- Closes one side of a sweeper's roller chamber down to the ground, so that litter and dust stay in. The same piece should fit both sides.
- Datum: the floor below the new roller's axis; distances run rearward.
- Steel side: lower edge 75 mm up. On one side the flap sits inside a doorway that runs from -147 to 145 mm.
- Screws: M6, 85 mm up, at -113, -75, 87 and 125 mm.
- Neighbouring flaps: the rear one's back face is at 176 mm. The front one leans, its front face at -142 mm 73 mm up and at -103 mm near the floor. Both end 366.5 mm from the robot's middle; this flap's inner face is at 371 mm on the doorway's side and at 367 mm on the other.
- Roller bearing: a 58 mm housing crosses the flap's plane. With a worn roller its centre sinks to 102 mm, at 17 mm.
- Kerbs, stones, oil drips, -10 to 45 °C. 400 a year.

The flap must bend over stones and stand oil, so it is 3 mm NBR sheet. A flat piece without a front or back face serves both sides, and the laser cuts any outline without a die.

It ends 4 mm above the floor. The upper part, with four 6.6 mm holes, stays within the doorway. From 73 mm down, just under the steel, it runs on past both neighbouring flaps by 1 to 2 mm, which covers the corners. Between their ends and this flap a slit stays: 0.5 mm on one side, and 371 - 366.5 = 4.5 mm on the doorway's side. That is about as wide as the gap at the floor, so it is left. Its front edge leans like the front flap.

The sunken bearing housing reaches down to 102 - 29 = 73 mm. A notch in the top edge, with its floor at 69 mm, lets it pass with 4 mm to spare. The notch lies between the two pairs of screws, so the clamped parts stay whole. Its inner corners are rounded by 8 mm against tearing.

CAD program (OpenSCAD, mm):

```openscad
// Side flap. y runs rearward from a point 85 mm behind the new roller's axis, z up from the floor.
// Below the steel it runs on past the ends of the front and rear flaps; the notch is for a worn roller's bearing housing.

$fn = 96;

PLATE_T = 3;
BULKHEAD_Y = 85;
SILL_Z = 75;
CLEAR_M6 = 6.6;  // ISO 273 medium
FLAP_T = 3;
FLAP_GAP = 4;
FLAP_SCREW_Z = 85;
CLAMP_W = 20;
SIDE_STRIP_Y = [-179, 21];
SIDE_STRIP_PITCH = 38;
SIDES = [-1, 1];  // front and rear screw of a pair

top = FLAP_SCREW_Z + CLAMP_W / 2;
under = SILL_Z - 2;
rear = BULKHEAD_Y + PLATE_T + FLAP_T + 2;

// Each corner is [y, z, radius].
notch = [[-32, top, 3], [-48, 69, 8], [-86, 69, 8], [-106, top, 3]];
corners = concat(
    [[-189, FLAP_GAP, 2], [rear, FLAP_GAP, 2], [rear, under, 2], [56, under, 2], [56, top, 3]],
    notch,
    [[-216, top, 3], [-216, under, 2], [-229, under, 1]]
);

function xy(c) = [c[0], c[1]];
function unit(v) = v / norm(v);

// Points of the arc of radius r tangent to both sides of corner p;
// a and b are the directions to the previous and next corners.
function fillet(p, a, b, r) =
    let (
        half = acos(a * b) / 2,
        centre = p + unit(a + b) * r / sin(half),
        from = p + a * r / tan(half) - centre,
        start = atan2(from[1], from[0]),
        sweep = sign(cross(b, a)) * (180 - 2 * half),
        n = ceil($fn * abs(sweep) / 360)
    )
    [for (i = [0 : n]) centre + r * [cos(start + sweep * i / n), sin(start + sweep * i / n)]];

// Lines and tangent arcs through corners.
module outline(corners) {
    n = len(corners);
    polygon([
        for (k = [0 : n - 1])
            let (
                p = xy(corners[k]),
                a = unit(xy(corners[(k + n - 1) % n]) - p),
                b = unit(xy(corners[(k + 1) % n]) - p)
            )
            each fillet(p, a, b, corners[k][2])
    ]);
}

module side_flap() {
    rotate([90, 0, 90])
        linear_extrude(height = FLAP_T, center = true)
            difference() {
                outline(corners);
                for (y = SIDE_STRIP_Y, s = SIDES)
                    translate([y + s * SIDE_STRIP_PITCH / 2, FLAP_SCREW_Z])
                        circle(d = CLEAR_M6);
            }
}

side_flap();
```
